- Clamps the outer rings of a thrust bearing pair into its housing and carries a lip seal.
- Datum: the outer ring's end face, on the shaft's axis.
- The housing's bore is 28; its end face stands 1.5 beyond the datum and measures 44 x 40. It has six M3 threads on a circle of 34.
- The bearing pair may be up to 0.5 narrower than nominal and must still be clamped.
- Seal: 24 outside, 3 wide, running on a 16 mm sleeve that turns at 3,000 rpm.
- A ball nut comes as close as 12 beyond the datum, screw heads (3 high) included.
- Thrust toward the cap reaches 3.6 kN in an overrun.
- Dry, dusty surroundings; 600 a year.

The cap has to press on the bearing rings and never rest on the housing first. Its spigot is 2.1 mm long against a 1.5 mm recess, which leaves a gap of 0.6 mm under the flange. With a pair 0.5 mm narrow, 0.1 mm still remains.

It is a round part with one critical centre, so it is turned from C45. Spigot, clamping face and seal seat are cut in one chucking and run true to each other. The spigot is 27.95 mm in the 28 mm bore. Steel is about three times as stiff as aluminium, which keeps the 5 mm flange from dishing over the gap.

Six M3 screws share 3.6 kN, 600 N each. The seal sits in a 24 mm seat, 3.5 deep, with an 18 mm opening behind it for the sleeve. Overall the cap is 7.1 mm long, 10.1 with screw heads, so the nut stays clear. Blackening gives light rust protection.

CAD program (build123d, mm):

```python
"""Bearing cap. The spigot's face, at z = 0, clamps the outer rings."""

import math
from collections import namedtuple
from build123d import *

Tap = namedtuple("Tap", "d depth drilled mouth")  # thread, its depth, depth of the core hole, diameter of the lead-in
PIN_LEAD_IN = 0.3
Ream = namedtuple("Ream", "d depth through lead_in", defaults=[False, PIN_LEAD_IN])
Clear = namedtuple("Clear", "d depth head sunk", defaults=[0, 0])  # through hole; counterbore's diameter and depth
CORE = {3: 2.5, 4: 3.3, 5: 4.2, 6: 5.0, 8: 6.8}
REAM_STOCK, REAM_ROOM = 0.2, 0.5  # the drill before a reamer is so much smaller, and goes so much deeper
AXIS_Z = 34  # only on_circle's default height; the cap's holes are centred on 0
JOURNAL_D = 12
FIXED_BEARING = (JOURNAL_D, 28, 8)
SEAL_D = 24
SEAL_SEAT = 3.5
SEAL_BACK_D = 18
CAP_D = 40
CAP_T = 5
CAP_SPIGOT = 2.1
CAP_PLAY = 0.05
CAP_PCD = 34
CAP_HOLE = Clear(3.4, CAP_T)
CAP_ANGLES = range(0, 360, 60)


def on_circle(pcd, angles, z=AXIS_Z):
    return [(pcd / 2 * math.cos(math.radians(a)), z + pcd / 2 * math.sin(math.radians(a))) for a in angles]


def top(z):
    return Plane.XY.offset(z)


def turned(profile):
    """A solid of revolution about z from points (radius, z)."""
    with BuildPart() as part:
        with BuildSketch(Plane.XZ):
            Polygon(*profile, align=None)
        revolve(axis=Axis.Z)
    return part.part


def mouth(d, lead_in):
    return [(0, 0), (d / 2 + lead_in, 0), (d / 2, -lead_in)]


def drill_point(d, depth):
    return [(d / 2, -depth), (0, -depth - d / 2 / math.tan(math.radians(59)))]


def room(hole):
    """The profile of a tapped, reamed or clearance hole, from its face at z = 0 downward."""
    r = hole.d / 2
    if isinstance(hole, Tap):
        core = CORE[hole.d]
        return mouth(hole.d, hole.mouth / 2 - r) + [(r, -hole.depth), (core / 2, -hole.depth)] + drill_point(core, hole.drilled)
    if isinstance(hole, Ream):
        if hole.through:
            return mouth(hole.d, hole.lead_in) + [(r, -hole.depth), (0, -hole.depth)]
        core = round(hole.d - REAM_STOCK, 1)
        return mouth(hole.d, hole.lead_in) + [(r, -hole.depth), (core / 2, -hole.depth)] + drill_point(core, hole.depth + REAM_ROOM)
    head = [(hole.head / 2, 0), (hole.head / 2, -hole.sunk), (r, -hole.sunk)] if hole.head else [(r, 0)]
    return [(0, 0), *head, (r, -hole.depth), (0, -hole.depth)]


def holes(face, places, hole):
    """Cuts a pattern of holes into the part that is being built."""
    cutter = turned(hole if isinstance(hole, list) else room(hole))
    with Locations(face):
        with Locations(*places):
            add(cutter, mode=Mode.SUBTRACT)


spigot, rim, seal, c, height = (FIXED_BEARING[1] - CAP_PLAY) / 2, CAP_D / 2, SEAL_D / 2, PIN_LEAD_IN, CAP_SPIGOT + CAP_T
with BuildPart() as cap:
    add(turned([(seal + c, 0), (spigot - c, 0), (spigot, c), (spigot, CAP_SPIGOT), (rim, CAP_SPIGOT), (rim, height),
                (SEAL_BACK_D / 2, height), (SEAL_BACK_D / 2, SEAL_SEAT), (seal, SEAL_SEAT), (seal, c)]))
    holes(top(height), on_circle(CAP_PCD, CAP_ANGLES, 0), CAP_HOLE)

result = cap.part
```
